Road wheel for a toy car that climbs steps. Four per car, 200,000 a year.

- Axle: steel hexagon, 2.9 mm across flats. The wheel goes on and comes off by hand, but mustn't work loose in use.
- Taking the axle's end face as zero, a loose sprocket or spacer ends 9.0 mm inboard. The wheel keeps it there without clamping it.
- Tyre: soft rubber ring, 47.4 mm bore, 56 mm outside, 3.7 mm wide, with its middle plane 0.6 mm inboard. A child stretches it on, and it must not roll off sideways on a step's edge.
- Nothing may stand more than 7.5 mm outboard.
- Loads: 130 mN m of torque, and 47 N down if a child leans on one side.

The moulds should be simple, without slides if possible.

The tyre needs a groove, and a groove normally needs a slide in the mould. Here it is formed by tabs instead: six narrow ones on the outer edge and six wide ones on the inner edge, staggered so that two mould halves can form them. They stand 1.4 mm above the 48.6 mm rim and leave 3.8 mm for the 3.7 mm tyre, which is stretched 2.5 %.

The bore is 9 mm deep and closed, so the wheel stops on the axle's end. Its hub then ends just where the sprocket or spacer does. Flats carry the torque. Three short ribs at the bottom of the bore, each biting 0.07 mm, hold the wheel on; I expect about 35 N to pull it off.

A 1.6 mm disc with six windows and six ribs joins hub and rim, in moulded ABS. The nose stands 5 mm out from the wheel's face, and the mould is fed at its tip. That face is 2.5 mm outboard of the axle's end, so the tip is at 7.5 mm, all that is allowed, and any stub the gate leaves there stands too far out. The nose must come down to 4.7 mm (NOSE_H), which leaves 0.3 mm for the stub.

The model, in CadQuery:

```python
"""Wheel. z = 0 is its outer face, 2.5 mm outboard of the axle's end, and +z points outboard. HUB_OUT and WHEEL_Y count from the axle's middle. The tyre lies between outer and inner tabs, staggered so that the mould needs no side core.
The floor of its bore stops on the axle's end, which leaves the axle its end play."""

from math import cos, radians, sin, tan
import cadquery as cq

DRAFT = 0.8
SLOPE = tan(radians(DRAFT))
HEX = 2.9
HEX_CORNER = 30
HEX_BORE, HEX_BORE_R, HEX_FIT_L = 3, 0.2, 7  # a sliding fit, whose flats carry the torque
CRUSH, CRUSH_RIB_R, CRUSH_RIB_L = 0.07, 0.25, 3  # three short ribs keep a wheel on; it goes on and off with about 35 N
AXLE_L = 100
HUB_D = 7
HUB_OUT = 41
WHEEL_Y, WHEEL_W, WHEEL_DISC, RIM_R, RIM_WALL = 52.5, 6.2, 1.6, 24.3, 1.6
SPOKES, SPOKE_RIB, DIMPLE_R, DIMPLE_D = 6, 1.3, 20.5, 1.5
TAB_R, TAB_T, OUTER_TAB, INNER_TAB = 25.7, 1.2, 15, 36
WINDOW_IN, WINDOW_OUT, WINDOW_IN_W, WINDOW_ANGLE = 12.4, 20.7, 5.8, 40
NOSE_H, NOSE_RING_R, NOSE_RING_H, NOSE_RING_ARC, FIN_R, FIN_T, BEAD_R = 5, 5.6, 2.6, 240, 8, 1.4, 8.4


def polar(r, angle):
    return r * cos(radians(angle)), r * sin(radians(angle))


def sector(inner, outer, start, end):
    middle = (start + end) / 2
    return (
        cq.Workplane("XY")
        .moveTo(*polar(inner, start))
        .threePointArc(polar(inner, middle), polar(inner, end))
        .lineTo(*polar(outer, end))
        .threePointArc(polar(outer, middle), polar(outer, start))
        .close()
    )


def wall_of(side_view, section):
    """A drafted wall: its side view in x and z, limited by its section in y and z."""
    limit = cq.Workplane("YZ").polyline(section).close().extrude(120, both=True)
    return cq.Workplane("XZ").polyline(side_view).close().extrude(60, both=True).intersect(limit)


def tapering(y0, y1, root, tip):
    """The section of a wall from y0 to y1 that thins by the draft from its root to its tip."""
    lean = abs(tip - root) * SLOPE
    return [(y0, root), (y1, root), (y1 - lean, tip), (y0 + lean, tip)]


def turned(points, angle=360):
    """The solid of revolution of an outline in radius and z, with its arc centred on +x."""
    solid = cq.Workplane("XZ").polyline(points).close().revolve(angle, (0, 0, 0), (0, 1, 0))
    return solid.rotate((0, 0, 0), (0, 0, 1), -angle / 2)


def post(diameter, root, tip):
    """A round boss that has this diameter at its tip and grows toward its root."""
    return turned([(0, root), (diameter / 2 + abs(tip - root) * SLOPE, root), (diameter / 2, tip), (0, tip)])


def around(part, count, start=0):
    """Evenly spaced copies of a part about the wheel's axis."""
    turns = [cq.Location((0, 0, 0), (0, 0, 1), start + i * 360 / count) for i in range(count)]
    return cq.Workplane("XY").newObject([part.val().moved(turn) for turn in turns])


def hex_section(z, flats):
    corner_r = flats / 2 / cos(radians(30))
    corners = [polar(corner_r, HEX_CORNER + 60 * i) for i in range(6)]
    section = cq.Sketch().polygon([*corners, corners[0]]).vertices().fillet(HEX_BORE_R).reset()
    return section.moved(cq.Location((0, 0, z)))


def hex_bore(z0, z1):
    """A bore for the hexagon shaft, with a lead-in at z0, draft down to where it fits and, at its far end, a crush rib on every second flat."""
    drafted = z1 - z0 - 0.5 - HEX_FIT_L
    sections = [
        hex_section(z0, HEX_BORE + 0.6),
        hex_section(z0 + 0.5, HEX_BORE + 2 * SLOPE * drafted),
        hex_section(z1 - HEX_FIT_L, HEX_BORE),
        hex_section(z1, HEX_BORE),
    ]
    ribs = (
        cq.Workplane("XY", origin=(0, 0, z1))
        .polarArray(HEX / 2 - CRUSH + CRUSH_RIB_R, 0, 360, 3)
        .circle(CRUSH_RIB_R)
        .extrude(-CRUSH_RIB_L)
    )
    return cq.Workplane("XY").placeSketch(*sections).loft(ruled=True).cut(ribs)


step, lean, hub = 360 / SPOKES, WHEEL_W * SLOPE, HUB_OUT - WHEEL_Y
window = (
    cq.Workplane("XY")
    .moveTo(*polar(WINDOW_OUT, -WINDOW_ANGLE / 2))
    .threePointArc((WINDOW_OUT, 0), polar(WINDOW_OUT, WINDOW_ANGLE / 2))
    .lineTo(WINDOW_IN, WINDOW_IN_W / 2)
    .lineTo(WINDOW_IN, -WINDOW_IN_W / 2)
    .close()
    .extrude(-WHEEL_DISC)
    .edges("|Z")
    .fillet(0.7)
)
outer_tab = turned(
    [(RIM_R - 0.5, 0), (TAB_R, 0), (TAB_R, -TAB_T), (RIM_R + lean + 0.03, -TAB_T), (RIM_R + 0.03, -WHEEL_W), (RIM_R - 0.5, -WHEEL_W)],
    OUTER_TAB,
)
inner_tab = sector(RIM_R - 0.5, TAB_R, -INNER_TAB / 2, INNER_TAB / 2).extrude(TAB_T).translate((0, 0, -WHEEL_W))
rib = wall_of(
    [(2, -1), (RIM_R - 1, -1), (RIM_R - 1, 0.6 - WHEEL_W), (2, 0.6 - WHEEL_W)],
    tapering(-SPOKE_RIB / 2, SPOKE_RIB / 2, -1, 0.6 - WHEEL_W),
)
fin = wall_of(
    [(0, 0), (FIN_R, 0), (FIN_R - 0.1, 0.8), (1.5, NOSE_H), (0, NOSE_H)],
    tapering(-FIN_T / 2, FIN_T / 2, 0, NOSE_H),
)
dimples = cq.Workplane("XY").polarArray(DIMPLE_R, 0, 360, SPOKES).circle(DIMPLE_D / 2).extrude(-0.6)

wheel = (
    turned([(0, 0), (RIM_R - lean, 0), (RIM_R, -WHEEL_W), (RIM_R - RIM_WALL + lean, -WHEEL_W), (RIM_R - RIM_WALL, -WHEEL_DISC), (0, -WHEEL_DISC)])
    .union(post(HUB_D - 0.4, -1, hub))
    .union(around(outer_tab, SPOKES))
    .union(around(rib, SPOKES))
    .union(around(inner_tab, SPOKES, step / 2))
    .cut(around(window, SPOKES, step / 2))
    .cut(dimples)
    .union(turned(tapering(NOSE_RING_R - 1.3, NOSE_RING_R, 0, NOSE_RING_H), NOSE_RING_ARC))
)
for start in (-88, 28):
    wheel = wheel.union(sector(BEAD_R - 1.2, BEAD_R, start, start + 60).extrude(0.8))
wheel = wheel.union(around(fin, 3)).cut(hex_bore(hub, AXLE_L / 2 - WHEEL_Y))

result = wheel
```
